- Two coils of different phases share each slot of a 220 V motor. This part keeps them apart, in the slot and where they turn round the core's ends.
- Between the coils is a free lane, 3 mm wide, left by the winding needle.
- Measured from the shaft axis, the lane runs from the closing strip at a radius of 42 mm to the slot liner's floor at 54.7 mm.
- The core is 80 mm long, and the coils reach 11.2 mm past each end. At the rear, links between the coils begin 16 mm past the core.
- It is pushed in lengthwise after winding; resin then bonds everything.
- Temperature: about 127 C on average, up to 137 C locally.
- Quantity: 240,000 a year, at low cost.

A flat strip would leave the coils free to move into the 3 mm lane, and a solid bar would waste material. A folded channel fills the width with two thin legs.

Each leg is 0.5 mm thick, so two layers, 1 mm in all, lie between the phases. The fold faces the closing strip and the open side faces the slot's floor. The legs span the whole 12.7 mm from strip to floor, so no wire can cross round an edge.

The length is 106 mm. That puts 13 mm beyond each end of the core, 1.8 mm past the coils and still 3 mm short of the links.

The part is cut from formed PET channel, which is cheap and stiff enough to push in. PET's usual limit of about 130 C is below the local 137 C, so its life at continuous full load remains to be tested.

The part in CadQuery (millimetres):

```python
"""Phase separator. A folded strip that fills the needle's lane: two layers lie between the two phases of each slot, from wedge to floor and out past the end turns."""

import cadquery as cq

SHEET_T = 0.5
SHEETS = 160
STACK_L = SHEET_T * SHEETS
SLOT_MOUTH = 3
SLOT_TOP = 41
SLOT_FLOOR = 55.2
SLOT_R = 0.8
LINER_T = 0.5
WEDGE_T = 0.5
SEPARATOR_OUT = 13
NEEDLE_LANE = SLOT_MOUTH
SEPARATOR_L = STACK_L + 2 * SEPARATOR_OUT


fold, floor = SLOT_TOP + LINER_T + WEDGE_T, SLOT_FLOOR - LINER_T
gap = (
    cq.Workplane("XY", origin=(fold + LINER_T, 0, -SEPARATOR_OUT))
    .box(floor - fold - LINER_T, NEEDLE_LANE - 2 * LINER_T, SEPARATOR_L, centered=(False, True, False))
    .edges("|Z and <X")
    .fillet(SLOT_R - LINER_T)
)
separator = (
    cq.Workplane("XY", origin=(fold, 0, -SEPARATOR_OUT))
    .box(floor - fold, NEEDLE_LANE, SEPARATOR_L, centered=(False, True, False))
    .edges("|Z and <X")
    .fillet(SLOT_R)
    .cut(gap)
)

result = separator
```
